Pushing and pulling the tool plate of an air slide is this rod's job, with up to 0.6 kN either way at speeds to 500 mm/s. Its plate end, the datum, stands in a socket 8.4 mm wide and 3 mm deep, where a #10-32 screw enters it by 10.2 mm; it then runs through a wiper, a 7.98 mm bronze bush and a U-cup made for 5/16 in. At the far end a sleeve 17 mm long with a 6.4 mm bore must start at 170.1 mm, followed by a 17.4 mm piston and a clamping spear threaded 1/4-28, 17 mm long. With the slide retracted, only the stretch from 3 to 22.5 mm can be reached with a tool. Shop air can be damp; the yearly number is 1,000.

Damp air and a rubbing seal call for a rod that doesn't rust under its polish, so I turn it from 303 stainless and grind it last, to 7.94 mm h7.

Buckling is no concern: over 170 mm the pinned limit is about 12.8 kN against 0.6 kN.

A shoulder at 170.1 mm stops the sleeve. Beyond it a 6.35 mm stud, 45 mm long, carries the sleeve and most of the piston on its plain part and reaches 10.6 mm into the spear. Only the last 13 mm is threaded.

The plate end is tapped 12 mm deep for the screw. It tapers at 15 degrees to 7.3 mm, which leads it through the seals and still leaves a broad seat.

Spanner flats, 7.1 mm across, lie from 16 to 21 mm, inside the stretch that stays in reach. Their ends ramp out at 30 degrees, so they don't nick the seals when the rod is pushed through.

The part in CadQuery (millimetres):

```python
"""Piston rod."""

import math
import cadquery as cq

DRILL_POINT = 140  # carbide drills
NO_10_D, NO_10_DRILL = 4.83, 4.05
QUARTER_UNF_D = 6.35
STROKE = 101.6
PLATE_H = 24
LEAD = 0.6  # lead-in on the end of the stud's thread
ROD_SOCKET_DEPTH = 3
BODY_Z = 43.5  # its front face, from the plate's working face
FLOOR_H = 25
HEAD_H = 19
BLOCK_H = 13
SPIGOT_H = 4.5
TUBE_L = 131
ROD_D = 7.94
ROD_FLATS, ROD_FLATS_FROM, ROD_FLATS_L = 7.1, 16, 5  # for a 9/32 in spanner
ROD_END_D, ROD_LEAD_L = 7.3, 1.2  # a 15 degree lead-in for the seals, which leaves a broad seat
ROD_RAMP = 30  # the flats' ends pass under the seals without nicking them
ROD_THREAD_DEPTH, ROD_DRILLED = 12, 14
STUD_L = 45
PISTON_L = 17.4
SLEEVE_L = 17
BLOCK_TOP = BLOCK_H + SPIGOT_H
END_CLEARANCE = (TUBE_L - 2 * SPIGOT_H - PISTON_L - STROKE) / 2  # left to the piston at each end of the stroke
HEAD_Z = BODY_Z + FLOOR_H
FRONT_BLOCK_Z = HEAD_Z + HEAD_H
TUBE_Z = FRONT_BLOCK_Z + BLOCK_H
CAP_Z = TUBE_Z + TUBE_L + BLOCK_H
PISTON_Z = CAP_Z - BLOCK_TOP - END_CLEARANCE - PISTON_L
ROD_Z = PLATE_H - ROD_SOCKET_DEPTH
ROD_SHOULDER = PISTON_Z - SLEEVE_L - ROD_Z


def point_length(d):
    return d / 2 / math.tan(math.radians(DRILL_POINT / 2))


def half_section(*points):
    """The half section of a round piece, from (diameter, z) points."""
    return cq.Workplane("XZ").polyline([(d / 2, z) for d, z in points]).close()


ramp = (ROD_D - ROD_FLATS) / math.tan(math.radians(ROD_RAMP))
flats_to, outside = ROD_FLATS_FROM + ROD_FLATS_L, ROD_D - ROD_FLATS / 2

rod = (
    half_section((0, 0), (ROD_END_D, 0), (ROD_D, ROD_LEAD_L), (ROD_D, ROD_SHOULDER), (0, ROD_SHOULDER))
    .revolve(360, (0, 0, 0), (0, 1, 0))
    .faces(">Z").workplane()
    .circle(QUARTER_UNF_D / 2).extrude(STUD_L)
    .faces(">Z").edges().chamfer(LEAD)
)

# tapped hole, with its drill point
hole = half_section(
    (0, 0), (NO_10_D, 0), (NO_10_D, ROD_THREAD_DEPTH), (NO_10_DRILL, ROD_THREAD_DEPTH),
    (NO_10_DRILL, ROD_DRILLED), (0, ROD_DRILLED + point_length(NO_10_DRILL)),
).revolve(360, (0, 0, 0), (0, 1, 0))

# spanner flats
flat = (
    cq.Workplane("XZ")
    .polyline([(ROD_FLATS / 2, ROD_FLATS_FROM), (outside, ROD_FLATS_FROM - ramp),
               (outside, flats_to + ramp), (ROD_FLATS / 2, flats_to)])
    .close()
    .extrude(ROD_D, both=True)
)

result = rod.cut(hole).cut(flat).cut(flat.mirror("YZ"))
```
